This is the output shaft of a small servo: it carries a horn on the standard 25-tooth spline, 5.9 mm across, with an M3 screw, and passes 0.216 N m from a brass wheel. Heights are from the top of the wheel's hub: the case ends at +0.7 mm and the horn needs 3.3 mm of spline above that; the hub's bore is 4.6 mm down to −2.9 mm, then a 3.8 mm hole with flats 2.8 mm apart, which opens at −5.6 mm into a well 4.3 mm wide and 0.3 mm deep. Below, the shaft runs in a 2.5 mm bush from −14.7 to −13.2 mm with up to 33 N on it, passes gears 1.4 mm from its axis, and turns a sensor by a 1.17 mm slit between −17.4 and −15.1 mm; 100,000 a year, splashed at times.

The spline's teeth are only 0.74 mm apart, so I start from drawn brass rod that already has them, and turn the rest down. Nickel plating protects the exposed end.

The spline is 4.3 mm long, which leaves 3.6 mm above the case. Its end is bevelled to lead the horn on, and the M3 thread is 5 mm deep.

Below the shoulder, a 4.59 mm pilot slips into the hub. The flats under it are 0.03 mm oversize and press into the wheel; their end is spread by 0.2 mm a side in the well, as a rivet that can't pull out.

The stem is 2.47 mm thick, which clears the gears. Bending at its root is 33 N × 8.1 mm / 1.48 mm³, about 180 MPa, so the root has a 0.15 mm fillet. A tang 1.2 mm thick is milled on the end; the sensor's slit pinches it by 0.03 mm, without play.

The part in CadQuery (millimetres):

```python
"""Output spline. The output shaft: spline, pilot, key, stem and tang. Its origin is the shoulder that bears on the wheel's hub."""

import math
import cadquery as cq

OUTPUT_WHEEL_Z = 22.9
LEAD_IN, FINE_LEAD_IN = 0.3, 0.1  # the fine one where walls are under 1
SLIP = 0.01  # the pilot's play in the hub's bore
SPLINE_TEETH, SPLINE_D, SPLINE_ROOT_D, SPLINE_LAND = 25, 5.9, 5.2, 0.14
SPLINE_Z, SPLINE_L, SPLINE_END_D, SPLINE_CHAMFER = 28.8, 4.3, 5.25, 35  # the chamfer's angle to the axis
THREAD_D = 3
THREAD_DEPTH = 5
TAP_DRILL = 2.5
TAP_DRILL_DEPTH = 6
THREAD_MOUTH = 3.3
PILOT_D = 4.6
PILOT_L = 2.4
KEY_D, KEY_FLATS, KEY_PRESS = 3.8, 2.8, 0.03  # two flats carry the torque, pressed into the wheel's body
RIVET_LIP = 0.2
RIVET_WELL_DEPTH = 0.3
STEM_BORE, STEM_PLAY, STEM_ROOT_R = 2.5, 0.03, 0.15
TANG_T, TANG_Z, TANG_L = 1.2, 11.9, 2.3  # the stem's flat end turns the potentiometer


def level(z):
    return cq.Workplane("XY", origin=(0, 0, z))


def polar(radius, degrees):
    return radius * math.cos(math.radians(degrees)), radius * math.sin(math.radians(degrees))


def serration(plays=(0,)):
    """The corners of the spline's section: straight flanks between narrow lands. The plays are added to the diameters of its grooves in turn."""
    step, land = 360 / SPLINE_TEETH, math.degrees(SPLINE_LAND / SPLINE_D)
    groove = [(SPLINE_D, land), (SPLINE_ROOT_D, (step - land) / 2), (SPLINE_ROOT_D, (step + land) / 2), (SPLINE_D, step - land)]
    return [polar((across + plays[k % len(plays)]) / 2, k * step + angle) for k in range(SPLINE_TEETH) for across, angle in groove]


def key(more=0):
    """The section that keys the output wheel to its shaft; more is added to both its sizes."""
    return cq.Sketch().circle((KEY_D + more) / 2).rect(KEY_FLATS + more, 2 * KEY_D, mode="i")


riveted = True

well, tip = OUTPUT_WHEEL_Z + RIVET_WELL_DEPTH - SPLINE_Z, TANG_Z - SPLINE_Z
key_end = well - (RIVET_LIP if riveted else RIVET_WELL_DEPTH)

cone = cq.Solid.makeCone(SPLINE_END_D / 2 + SPLINE_L * math.tan(math.radians(SPLINE_CHAMFER)), SPLINE_END_D / 2, SPLINE_L)
shaft = level(0).polyline(serration()).close().extrude(SPLINE_L).intersect(cq.Workplane(obj=cone))

pilot = level(-PILOT_L).circle((PILOT_D - SLIP) / 2).extrude(PILOT_L).faces("<Z").edges().chamfer(FINE_LEAD_IN)
shaft = shaft.union(pilot)

shaft = shaft.union(level(0).placeSketch(key(KEY_PRESS)).extrude(key_end))
if riveted:
    shaft = shaft.union(level(well).placeSketch(key(2 * RIVET_LIP)).extrude(-RIVET_LIP))

stem_r = (STEM_BORE - STEM_PLAY) / 2
stem = (
    cq.Workplane("XZ")
    .moveTo(0, tip)
    .lineTo(stem_r - LEAD_IN, tip)
    .lineTo(stem_r, tip + LEAD_IN)
    .lineTo(stem_r, key_end - STEM_ROOT_R)
    .tangentArcPoint((stem_r + STEM_ROOT_R, key_end), relative=False)
    .lineTo(KEY_FLATS / 2, key_end)
    .lineTo(KEY_FLATS / 2, key_end + RIVET_LIP)
    .lineTo(0, key_end + RIVET_LIP)
    .close()
    .revolve(360, (0, 0, 0), (0, 1, 0))
)
shaft = shaft.union(stem)

tang_sides = level(tip).rarray(TANG_T + STEM_BORE, 1, 2, 1).box(STEM_BORE, STEM_BORE, TANG_L, centered=(True, True, False))
shaft = shaft.cut(tang_sides)

shaft = shaft.faces(">Z").workplane(origin=(0, 0, SPLINE_L)).cskHole(THREAD_D, THREAD_MOUTH, 90, THREAD_DEPTH)
shaft = shaft.faces(">Z").workplane(origin=(0, 0, SPLINE_L)).hole(TAP_DRILL, TAP_DRILL_DEPTH)

result = shaft
```
